Inside each free roller of a mecanum wheel, this hard centre turns on a fixed 2.5 mm steel pin between two flat ABS faces 36 mm apart, each cut by a 2.6 mm slot from the pin to one side. A rubber barrel, 31.5 mm long, 15.2 mm across at the middle and 11.8 mm at its ends, is moulded round it and centred between the faces; beyond the barrel nothing may exceed 10 mm across, or it could touch the floor. The roller takes 98 N across the pin and up to 90 N along it, either way, without oil, in rooms from dry to humid, and 450,000 are needed a year.

PA6 slides dry on steel and ABS, and a suitable rubber bonds to it. It swells in humid air, by about 0.25 mm over this length, so the core is 35.4 mm long and keeps 0.6 mm of end play. The bore is 2.75 mm.

A 6.5 mm land, 0.2 mm proud, takes the thrust at each end: 90 N on the 20 mm² or so that the slot leaves is 4.5 MPa. The 9.8 mm flanges keep the rubber off the ABS.

Under the rubber, a 6.4 mm waist with four ribs stops the barrel turning, and a 9.8 mm collar stops it sliding.

The core is injection moulded and parted along its axis, so that flanges and collar release. A pin from each end forms the long bore. The gate sits on the collar, where the rubber hides it. Beside each flange 0.65 mm of neck stays bare, for the rubber's tool to shut on.

CAD program (FreeCAD, mm):

```python
"""Roller core."""

import FreeCAD as App
import Part
from FreeCAD import Vector

CORE_L, FLANGE_D, FLANGE_T, FLANGE_EDGE, NECK_D = 35.4, 9.8, 1.1, 0.45, 7.8
THRUST_D, THRUST_H, FLANGE_LEAN = 6.5, 0.2, 0.05  # raised land that runs on the ABS face, and draft of the flange's faces
WAIST_D, WAIST_L, KEY_W, KEY_H = 6.4, 24, 1.2, 0.7  # waist and four keys that lock the tread against turning
COLLAR_D, COLLAR_T = FLANGE_D, 1.6  # takes the tread's thrust, and buries the core's gate under the rubber
AXLE_D = 2.5
BORE_PLAY = 0.25
FIT = 0.1  # margin for picking out the flanges' edges, which are wider than the neck


def make_roller_core():
    end, bore, flange, neck, waist = CORE_L / 2, (AXLE_D + BORE_PLAY) / 2, FLANGE_D / 2, NECK_D / 2, WAIST_D / 2
    face, shoulder = end - THRUST_H, WAIST_L / 2 + neck - waist
    origin, axis = Vector(0, 0, 0), Vector(0, 0, 1)
    profile = [
        (bore, 0), (COLLAR_D / 2, 0), (COLLAR_D / 2, COLLAR_T / 2 - FLANGE_LEAN), (waist, COLLAR_T / 2),
        (waist, WAIST_L / 2), (neck, shoulder),
        (neck, face - FLANGE_T), (flange, face - FLANGE_T + FLANGE_LEAN), (flange, face - FLANGE_LEAN),
        (THRUST_D / 2 + THRUST_H, face), (THRUST_D / 2, end), (bore, end),
    ]
    wire = Part.makePolygon([Vector(r, 0, z) for r, z in profile + profile[:1]])
    half = Part.Face(wire).revolve(origin, axis, 360)
    edges = [
        e for e in half.Edges
        if isinstance(e.Curve, Part.Circle) and e.Curve.Radius > neck + FIT and e.Curve.Center.z > shoulder
    ]
    half = half.makeFillet(FLANGE_EDGE, edges)
    core = half.fuse(half.mirror(origin, axis))
    key = Part.makeBox(2 * KEY_H, KEY_W, 2 * shoulder, Vector(waist - KEY_H, -KEY_W / 2, -shoulder))
    keys = [key.rotated(origin, axis, angle) for angle in (0, 90, 180, 270)]
    return core.fuse(keys)


result = make_roller_core()
Part.show(result)
```
